Between the black plastic front panel of an outdoor car charger and its steel column, this layer holds the panel on and keeps rain out to IP54. The panel is 172 mm wide and 330 high with half-round ends; from its centre, a window flange of 107 × 69 mm sits 1.5 mm below, and two light-bar rims of 87 × 14 mm stand upright 71.5 mm to either side and 14 mm below, all 1 mm thick and meant to rest on the steel. The steel has openings for card readers and, 101 mm above centre, for a flat 70 × 20 mm antenna that needs a surface to stick to, but keeps 8 mm under the panel's rim; the polycarbonate panel may warm by 40 K after fitting, and 2,000 are needed a year.

Polycarbonate grows more than steel: (65 − 12) × 10⁻⁶ × 165 mm × 40 K = 0.35 mm at each end of the panel. A hard glue line would have to resist that. I use closed-cell foam tape, sticky on both faces, which can shear by so much and lets no water through.

It is 1 mm thick, the same as the flanges. Thicker tape would hold them off the steel, and a push on the window would then hang on its cement.

One sheet, cut on a steel-rule die with both liners on, has no joints to leak. The outline stays 0.5 mm inside the panel's edge, and the three openings clear their flanges by 0.5 mm. The narrowest strip, outside each light bar, is 6.5 mm. Over the readers and the antenna the sheet stays whole: foam doesn't block radio, and the antenna sticks to its back.

The part in CadQuery (millimetres):

```python
"""Fascia tape. Closed-cell tape, sticky on both faces, that beds and seals the fascia round the flanges of window and light bars."""

import cadquery as cq

FASCIA_W, FASCIA_H, FASCIA_Z = 172, 330, 1304
TAPE_T = 1
DISPLAY_Z = 1302.5
WINDOW_FLANGE = (107, 69)
BAR_W, BAR_H, BAR_X, BAR_Z = 8, 81, 71.5, 1290
BAR_RIM = 3
PORTS = (-1, 1)  # the light bars' sides, left and right


def fascia_outline(inset):
    return cq.Workplane("XY").slot2D(FASCIA_H - 2 * inset, FASCIA_W - 2 * inset, 90)


def bar_outline(grown):
    return (
        cq.Workplane("XY")
        .pushPoints([(i * BAR_X, BAR_Z - FASCIA_Z) for i in PORTS])
        .slot2D(BAR_H + 2 * grown, BAR_W + 2 * grown, 90)
    )


window = (
    cq.Workplane("XY")
    .center(0, DISPLAY_Z - FASCIA_Z)
    .rect(WINDOW_FLANGE[0] + 1, WINDOW_FLANGE[1] + 1)
    .extrude(TAPE_T)
    .edges("|Z")
    .fillet(3)
)

tape = (
    fascia_outline(0.5)
    .extrude(TAPE_T)
    .cut(window)
    .cut(bar_outline(BAR_RIM + 0.5).extrude(TAPE_T))
)

result = tape
```
